- Guides a sliding limb bar, so that a leg brace can be set to the wearer's length.
- Datum: joint axis at x = 0, x along the limb, z outward.
- Bar: 30 × 12 mm, z = 0 to 12, play 0.15 mm a side. Its inner end stands at x = 68 to 178 mm.
- Two plastic liners, 190 × 12 × 2 mm, lie along the bar's edges from x = 71 to 261.
- The head of an M3 stop screw, 5.5 mm across and 3 mm high, stands out of the bar's outer face, 6 mm from its inner end, and must end the travel.
- An arm lies under it at z = −0.15 up to x = 194: M3 screws at x = 72, 90, 108, 131, 153 and 187, y = ±20.3; 3 mm dowels at (81, 20.3) and (177, −20.3). A lid follows, with M3 at 201, 232 and 258.
- Lock plunger: M8 × 0.75, from the side y = +23.5, x = 212, z = 6.
- Shell room: y = ±24.5, z up to 16.
- Load: 110 Nm in the bar's plane.
- 240 a year.

With the bar drawn out, only 83 mm of it is still between the liners. The 110 Nm then presses on the side walls with about 110 / (⅔ × 0.083) = 2 kN at each end. Two things carry that: walls 6.35 mm thick beside the liners, and the arm and lid, which close the open side so that the walls cannot spread.

I mill the channel from 6061 flat bar and hard anodise it, since the bar slides on its roof. It is 200 mm long, 47 mm wide and reaches z = 15, inside the shell.

The liners lie in a pocket 194 mm long, whose ends trap them without glue. The eighteen M3 threads run down the middle of the walls, 10.5 mm deep.

A slot of 115.5 × 6 mm in the roof lets the stop screw travel 110 mm and then stops it. A second window there takes out weight.

The part in build123d (millimetres):

```python
"""Channel."""

import math
from functools import cache
from build123d import *

THIGH_SET = (360, 470)
PRESS = 0.03
BAR_W = 30
BAR_T = 12
BAR_PLAY = 0.15
CHANNEL_X, CHANNEL_W, CHANNEL_TOP, BAR_HOME = (66, 266), 47, 15, 68
CHANNEL_Z = -BAR_PLAY
TRAVEL = THIGH_SET[1] - THIGH_SET[0]
LINER_T = 2
LINER_X = (71, 261)
LAND_GAP = 0.5
BOLT_Y = 20.3
LOCK_X = 212
STOP_SCREW_X = 6


def pairs(*xs):
    """Holes in both walls of a channel."""
    return [(x, y) for x in xs for y in (-BOLT_Y, BOLT_Y)]


TONGUE_HOLES, TONGUE_DOWELS = pairs(72, 90, 108, 131, 153, 187), [(81, BOLT_Y), (177, -BOLT_Y)]
LID_BOLTS = pairs(201, 258)
COVER_SCREWS = pairs(232)
CHANNEL_THREAD = 10.5
LID_HOLES = LID_BOLTS + COVER_SCREWS
PITCH = {2.5: 0.45, 3: 0.5, 4: 0.7, 5: 0.8, 8: 0.75, 12: 1.75}
LEAD_IN = 0.4


def chamfered(profile):
    """(diameter, z) corners as (radius, z) points; a third number breaks that corner."""
    points = [Vector(c[0] / 2, c[1]) for c in profile]
    out = []
    for k, (corner, here) in enumerate(zip(profile, points)):
        near = (points[k - 1], points[(k + 1) % len(points)])
        out += [here + (other - here).normalized() * corner[2] for other in near] if len(corner) > 2 else [here]
    return [(p.X, p.Y) for p in out]


def turned(profile, mode=Mode.ADD):
    """Revolves (diameter, z) corners about Z."""
    with BuildSketch(Plane.XZ) as half:
        Polygon(*chamfered(profile), align=None)
    revolve(half.sketch, Axis.Z, mode=mode)


def slab(sketch, z0, z1, mode=Mode.ADD, plane=Plane.XY):
    """Extrudes a sketch between two heights above a plane."""
    extrude(plane.offset(z0) * sketch, z1 - z0, dir=plane.z_dir, mode=mode)


def block(xs, ys, zs, mode=Mode.ADD):
    with Locations((sum(xs) / 2, sum(ys) / 2, sum(zs) / 2)):
        Box(abs(xs[1] - xs[0]), abs(ys[1] - ys[0]), abs(zs[1] - zs[0]), mode=mode)


def panel(x, y, width, height, radius):
    with BuildSketch() as outline:
        with Locations((x, y)):
            RectangleRounded(width, height, radius)
    return outline.sketch


def up(points, z):
    return [Pos(x, y, z) * Rot(180, 0, 0) for x, y in points]


def bores(places, steps, mode=Mode.SUBTRACT):
    """A round feature at each place, from (diameter, depth) corners."""
    with BuildPart() as tool:
        turned([(0, -steps[0][1]), *[(d, -depth) for d, depth in steps], *([(0, -steps[-1][1])] if steps[-1][0] else [])])
    with Locations(*places):
        add(tool.part, mode=mode)


def point(d):
    """Length of a 118 degree drill point."""
    return d / 2 / math.tan(math.radians(59))


def holes(places, d, depth, blind=False, lead=0):
    mouth = [(d + 2 * lead, 0), (d, lead)] if lead else [(d, 0)]
    bores(places, [*mouth, (d, depth), *([(0, depth + point(d))] if blind else [])])


def tapped(places, size, depth):
    """Blind threads, drilled three pitches deeper."""
    core, drilled = size - PITCH[size], depth + 3 * PITCH[size]
    bores(places, [(size, 0), (size, depth), (core, depth), (core, drilled), (0, drilled + point(core))])


LOCK_PLACE = Pos(LOCK_X, CHANNEL_W / 2, BAR_T / 2) * Rot(-90, 0, 0)
C = LEAD_IN
STOP_SLOT = (BAR_HOME + STOP_SCREW_X + TRAVEL / 2, 0, TRAVEL + 5.5, 6, 2.7)
LINER_POCKET = (sum(LINER_X) / 2, 0, LINER_X[1] - LINER_X[0] + 4, BAR_W + 2 * (BAR_PLAY + LINER_T), 2.2)
CHANNEL_WINDOW = (225, 0, 56, 16, 6)


@cache
def make_channel():
    """Guides a bar between two liners"""
    with BuildPart() as channel:
        block(CHANNEL_X, (-CHANNEL_W / 2, CHANNEL_W / 2), (CHANNEL_Z, CHANNEL_TOP))
        chamfer(channel.edges().filter_by(Axis.X).group_by(Axis.Z)[-1], 1)
        block(CHANNEL_X, (-BAR_W / 2 - LAND_GAP, BAR_W / 2 + LAND_GAP), (CHANNEL_Z, BAR_T + BAR_PLAY), Mode.SUBTRACT)
        slab(panel(*LINER_POCKET), CHANNEL_Z, BAR_T + BAR_PLAY, Mode.SUBTRACT)
        slab(panel(*STOP_SLOT), BAR_T, CHANNEL_TOP, Mode.SUBTRACT)
        slab(panel(*CHANNEL_WINDOW), BAR_T, CHANNEL_TOP, Mode.SUBTRACT)
        tapped(up(TONGUE_HOLES + LID_HOLES, CHANNEL_Z), 3, CHANNEL_THREAD)
        holes(up(TONGUE_DOWELS, CHANNEL_Z), 3 - PRESS, 8, blind=True, lead=C)
        holes([LOCK_PLACE], 8, (CHANNEL_W - LINER_POCKET[3]) / 2 + 0.1)
    return channel.part


result = make_channel()
```
